Between two track pulleys on one fixed axle sits a planetary stage. This part is its fixed centre gear. It also has to keep the two pulleys' bearings apart.

Measure along the axle from the first bearing's face. The second bearing begins at 12.5 mm. Both inner rings have a 45 mm bore and are about 52 mm outside. The bearings are sealed, 6909-2RS, and their outer rings and seals turn with the pulleys. The first pulley turns flush with the datum. A cover with a 56 mm bore turns between 10.5 and 12.5 mm.

The axle is 45 mm, with two opposite keyseats, 5 mm wide and 3 mm deep, for keys 5 by 5 by 12. Three planets of 20 teeth, module 1.5, 20 degrees and 10 mm wide circle at 45 mm from the axle's centre.

The gear holds 62 N m, and 125 at peak, in grease. 400 a year.

With planets at 45 mm, the tooth count follows: 2 × 45/1.5 − 20 = 40. Three planets share the torque, so at peak each tooth contact carries 125/(3 × 0.030) = 1.39 kN. On 9.5 mm of face width that bends the tooth to about 250 MPa, and every tooth is loaded three times in each turn of the planets round it, so I hob them in 16MnCr5, case-harden and grind the bore.

The teeth run from 0.5 to 10 mm, which keeps them 0.5 mm off both the turning pulley and the cover. A 53 mm hub goes on to the full 12.5 mm and spaces the inner rings, with 1.5 mm of air inside the cover's bore. At 53 mm its ends would reach 0.5 mm past the inner rings and over the turning seals, which they could rub, so I turn the first and last 0.5 mm of the hub down to 51.5 mm. That keeps them 0.25 mm inside the rings' edge.

Two broached keyways match the axle. Each key stands 2 mm proud over 12 mm, so its flank sees 116 MPa at peak. Above a keyway the hub still has 1.7 mm of wall, 0.95 mm in the turned-down ends, and the tooth root 3.3 mm.

The model, in build123d:

```python
"""Sun gear. Its hub spaces the inner rings of the bearings on both sides."""

from math import acos, cos, degrees, pi, radians, sin, tan
from build123d import *

JOURNAL_D = 45
BELT_W = 50
ARM_BELT_X = 312
ARM_PULLEY_X = ARM_BELT_X - BELT_W / 2
MODULE = 1.5
SUN_TEETH = 40
GEAR_W = 10
BACKLASH = 0.1
GEAR_X = 274.5
SUN_KEY = 5
SUN_W, SUN_KEYWAY = ARM_PULLEY_X - GEAR_X, JOURNAL_D / 2 + 2.3
UP = (Align.CENTER, Align.CENTER, Align.MIN)


def polar(radius, angle, centre=(0, 0)):
    return centre[0] + radius * cos(radians(angle)), centre[1] + radius * sin(radians(angle))


def outline(*corners):
    """A face through corners (x, y) or (x, y, radius)."""
    points, ends, edges = [Vector(*c[:2]) for c in corners], [], []
    for k, corner in enumerate(corners):
        p = points[k]
        if len(corner) < 3:
            ends.append((p, p))
            continue
        back, on = (points[k - 1] - p).normalized(), (points[(k + 1) % len(points)] - p).normalized()
        half = radians(back.get_angle(on)) / 2
        ends.append((p + back * corner[2] / tan(half), p + on * corner[2] / tan(half)))
        crown = p + (back + on).normalized() * corner[2] * (1 / sin(half) - 1)
        edges.append(Edge.make_three_point_arc(ends[-1][0], crown, ends[-1][1]))
    edges += [Edge.make_line(ends[k - 1][1], ends[k][0]) for k in range(len(ends)) if (ends[k - 1][1] - ends[k][0]).length > 1e-6]
    face = Face(Wire(edges))
    return face if face.normal_at().Z > 0 else -face


def half_section(*corners):
    """The section of a turned piece through corners (radius, z)."""
    return Plane.XZ * outline(*corners)


def block(x0, x1, y0, y1, z0, z1, mode=Mode.ADD):
    with Locations(((x0 + x1) / 2, (y0 + y1) / 2, (z0 + z1) / 2)):
        Box(abs(x1 - x0), abs(y1 - y0), abs(z1 - z0), mode=mode)


def involute_teeth(teeth, addendum=1, dedendum=1.25, thinning=BACKLASH):
    """The face of a spur gear with a pressure angle of 20 degrees and a tooth on +x."""
    pitch, edges = MODULE * teeth / 2, []
    base, tip, root = pitch * cos(radians(20)), pitch + addendum * MODULE, pitch - dedendum * MODULE
    foot = max(base, root)

    def flank(radius, tooth, side):
        roll = acos(base / max(radius, base))
        half = (pi * MODULE / 2 - thinning) / (2 * pitch) + tan(radians(20)) - radians(20) - tan(roll) + roll
        return polar(radius, 360 * tooth / teeth + side * degrees(half))

    for k in range(teeth):
        edges += [Edge.make_three_point_arc(*(flank(radius, k, side) for radius in (foot, (foot + tip) / 2, tip))) for side in (-1, 1)]
        edges += [Edge.make_line(flank(root, k, side), flank(foot, k, side)) for side in (-1, 1) if foot > root]
        edges += [Edge.make_line(flank(tip, k, -1), flank(tip, k, 1)), Edge.make_line(flank(root, k, 1), flank(root, k + 1, -1))]
    return Face(Wire(edges))


with BuildPart() as part:
    with BuildSketch(Plane.XY.offset(0.5)):
        add(involute_teeth(SUN_TEETH))
    extrude(amount=GEAR_W - 0.5)
    Cylinder(25.75, SUN_W, align=UP)  # the ends touch the inner rings only, not the turning seals
    with Locations((0, 0, 0.5)):
        Cylinder(26.5, SUN_W - 1, align=UP)
    bore = JOURNAL_D / 2 + 0.02
    revolve(half_section((0, 0), (bore + 0.5, 0), (bore, 0.5), (bore, SUN_W - 0.5), (bore + 0.5, SUN_W), (0, SUN_W)), Axis.Z, mode=Mode.SUBTRACT)
    block(-SUN_KEYWAY, SUN_KEYWAY, -SUN_KEY / 2, SUN_KEY / 2, 0, SUN_W, Mode.SUBTRACT)  # two DIN 6885 keyways

result = part.part
```
